Three shafts of an orchard vehicle, one steering and two driving, turn in the same bearing carrier. Design that carrier.

- Bearings: two tapered rollers, 80 mm outside, 20 wide, 120 over their outer ends. Outside each, a seal 80 x 8.
- Mounting plates: 12 or 15 mm thick, bored 100, with six M10 threads on a 124 circle.
- Wheel shafts, from the plate's outer face: wheel flange 128 outward, gear 21 inward.
- Steering shaft, from the plate's underside: gear 111 above, turning plate 71 below. The wheel pushes upward.
- Worst load: 9.2 kN across the shaft, 256 mm outside the wheel plate.
- A grease nipple M6 must feed the space between the bearings.
- Mud and washing. 75 a year.

I turn it from bored C45 bar. At 75 a year a casting pattern would hardly pay, and bar has no porosity to leak grease.

The body is 140 mm long: 120 over the bearings plus 10 at each end for a seal. Each end is bored to 79.98 mm, 30 deep, for a light press fit. Both seats are ground in one holding, so they share an axis. Between them the bore drops to 72 mm, which leaves shoulders for the cups and a grease space.

A 150 x 12 mm flange starts 19 mm from one end. The outside is 99.92 mm on both sides of it, so either side can centre in a plate. At the wheels the short end enters the plate. At the steering head the long end does, and the wheel's push seats the flange.

The worst load tips the flange with 2.36 kN·m, about 13 kN on the hardest-pulled of six M10 screws. The nipple's hole enters 75 mm from the end, clear of the flange.

The part in build123d (millimetres):

```python
"""Spindle housing. z runs along the shaft, from the short end at 0 to the long end.
The wheel plate's outer face lies at z = 19, the steering plate's underside at z = 31."""

import math
from build123d import *

X = Vector(1, 0, 0)
Z = Vector(0, 0, 1)
CUT = Mode.SUBTRACT


def sin(degrees):
    return math.sin(math.radians(degrees))


def cos(degrees):
    return math.cos(math.radians(degrees))


def ring(radius, count, first=0):
    return [(radius * cos(first + 360 * k / count), radius * sin(first + 360 * k / count)) for k in range(count)]


CLEAR = {3: 3.4, 4: 4.5, 5: 5.5, 6: 6.6, 8: 9, 10: 11, 12: 13.5, 14: 15.5, 16: 17.5}  # ISO 273
BEARING_OD = 80
BEARING_W = 20
BEARING_SPAN = 120
SEAL_ROOM = 10
HOUSING_D, HOUSING_WAIST, FLANGE_D, FLANGE_T, FLANGE_AT, HOUSING_BOLTS = 100, 72, 150, 12, 19, ring(62, 6, 30)
HOUSING_L = BEARING_SPAN + 2 * SEAL_ROOM
TIGHT = 0.02


def rod(d, places, way, length, mode=Mode.ADD):
    with Locations(*[Plane(place, z_dir=way) for place in places]):
        Cylinder(d / 2, length, align=(Align.CENTER, Align.CENTER, Align.MIN), mode=mode)


def drill(d, places, way, depth):
    rod(d, places, way, depth, CUT)


def turn(profile, mode=Mode.ADD):
    """A body of revolution about z, from its (radius, z) corners."""
    revolve(Face(Wire.make_polygon([(r, 0, z) for r, z in profile])), Axis.Z, mode=mode)


NIPPLE_AT = 75

r, seat, deep, rim, top = HOUSING_D / 2 - 0.04, (BEARING_OD - TIGHT) / 2, SEAL_ROOM + BEARING_W, FLANGE_D / 2, FLANGE_AT + FLANGE_T
with BuildPart() as housing:
    turn([(seat + 1, 0), (r - 1, 0), (r, 1), (r, FLANGE_AT), (rim - 1, FLANGE_AT), (rim, FLANGE_AT + 1), (rim, top - 1), (rim - 1, top), (r, top),
          (r, HOUSING_L - 1), (r - 1, HOUSING_L), (seat + 1, HOUSING_L), (seat, HOUSING_L - 1), (seat, HOUSING_L - deep),
          (HOUSING_WAIST / 2, HOUSING_L - deep), (HOUSING_WAIST / 2, deep), (seat, deep), (seat, 1)])
    drill(CLEAR[10], [(x, y, FLANGE_AT) for x, y in HOUSING_BOLTS], Z, FLANGE_T)
    drill(6, [(0, 0, NIPPLE_AT)], -X, HOUSING_D)

result = housing.part
```
